Design the motor pinion for the roll joint of a robot's forearm. It drives a 68-tooth spur gear, module 1.5, 20°, at 67.5 mm centres, in grease.

Measure from the collar of the motor's shaft. The shaft is 14 mm in diameter and 20 mm long, with a 5 mm parallel key and an M5 thread in its end. The gear's teeth lie from 18.5 to 32.5 mm. A reducer's face stands at 36.5 mm, and nothing may touch it. The motor goes in with the pinion fitted, through a 50 mm bore.

Torque is 1.27 N m rated and 3.8 N m at peak, both ways, at up to 3,600 rpm. Play should stay small, but the price doesn't allow tooth grinding. 400 a year.

The centres fix the teeth: 2 × 67.5 / 1.5 - 68 = 22. The tip circle is 36 mm and passes the 50 mm bore.

Peak force on the teeth is 3.8 / 0.0165 = 230 N. Over the gear's 14 mm that bends them with about 33 MPa, so wear at 6.2 m/s matters more than strength. I use 42CrMo4, hobbed and then hardened at the teeth. They are cut 0.04 mm thin, to run freely without grinding.

The teeth are 16 mm wide, from 18 to 34 mm, and overlap the gear at both ends; 2.5 mm stays free to the reducer. A 28 mm hub brings them there from the collar.

The keyed bore is 21 mm deep, 1 mm more than the shaft, so an end screw and washer clamp the pinion on the collar. They sit in a 21 mm well inside the teeth, with 4.1 mm of metal under the roots.

CAD program (FreeCAD, mm):

```python
"""J4 pinion."""

import math
import FreeCAD as App
import Part
from FreeCAD import Vector

LEAD = 0.6  # lead-in chamfer of bores and spigots
KEYS = {14: (5, 9.3), 19: (6, 12.3), 22: (6, 13.8)}  # DIN 6885 by shaft: width, keyway's floor from the axis
Z = Vector(0, 0, 1)


def polar(r, angle):
    return Vector(r * math.cos(math.radians(angle)), r * math.sin(math.radians(angle)), 0)


SHAFT = 14

MODULE, TEETH, WIDTH = 1.5, 22, 16
TIP = MODULE * (TEETH + 2)
BACKLASH = 0.04  # off each gear's teeth, which are hobbed to size instead of ground
J4_PINION_LENGTH, J4_PINION_HUB, J4_PINION_SEAT, J4_PINION_WELL = 34, 28, 21, 21


def turned(profile):
    """The solid of revolution of a closed profile of (r, z)."""
    points = [Vector(r, 0, z) for r, z in profile]
    return Part.Face(Part.makePolygon(points + points[:1])).revolve(Vector(0, 0, 0), Z, 360)


def teeth(m, n):
    """The outline of an involute spur gear of 20 degrees, with a tooth on X."""
    angle = math.radians(20)
    pitch = m * n / 2
    base, root, tip = pitch * math.cos(angle), pitch - 1.25 * m, pitch + m

    def involute(a):
        return math.tan(a) - a

    def half(r):
        return math.degrees((math.pi * m / 2 - BACKLASH) / (2 * pitch) + involute(angle) - involute(math.acos(min(base / r, 1))))

    def spline(points):
        curve = Part.BSplineCurve()
        curve.interpolate(points)
        return curve.toShape()

    radii = [root + (tip - root) * k / 4 for k in range(5)]
    edges = []
    for k in range(n):
        at = 360 * k / n
        rising = [polar(r, at - half(r)) for r in radii]
        falling = [polar(r, at + half(r)) for r in reversed(radii)]
        edges += [spline(rising),
                  Part.Arc(rising[-1], polar(tip, at), falling[0]).toShape(),
                  spline(falling),
                  Part.Arc(falling[-1], polar(root, at + 180 / n), polar(root, at + 360 / n - half(root))).toShape()]
    return Part.Face(Part.Wire(edges))


def hob(blank, z):
    """Cuts the teeth in the blank, from z up."""
    height = WIDTH + 1
    gaps = Part.makeCylinder(TIP / 2 + 2, height).cut(teeth(MODULE, TEETH).extrude(Z * height))
    return blank.cut(gaps.translated(Vector(0, 0, z - 0.5)))


def keyway(shaft, z0, z1):
    width, floor = KEYS[shaft]
    return Part.makeBox(floor, width, z1 - z0, Vector(0, -width / 2, z0))


shoulder = J4_PINION_LENGTH - WIDTH
hub, rim = J4_PINION_HUB / 2, TIP / 2 + 0.1
bore, well = SHAFT / 2, J4_PINION_WELL / 2

pinion = turned([
    # outside, upwards
    (hub - LEAD, 0), (hub, LEAD), (hub, shoulder),
    (rim - LEAD, shoulder), (rim, shoulder + LEAD),
    (rim, J4_PINION_LENGTH - LEAD), (rim - LEAD, J4_PINION_LENGTH),
    # bore, downwards
    (well + LEAD, J4_PINION_LENGTH), (well, J4_PINION_LENGTH - LEAD), (well, J4_PINION_SEAT),
    (bore + LEAD, J4_PINION_SEAT), (bore, J4_PINION_SEAT - LEAD),
    (bore, LEAD), (bore + LEAD, 0),
])
pinion = pinion.cut(keyway(SHAFT, 0, J4_PINION_SEAT))
pinion = hob(pinion, shoulder)

result = pinion
Part.show(result)
```
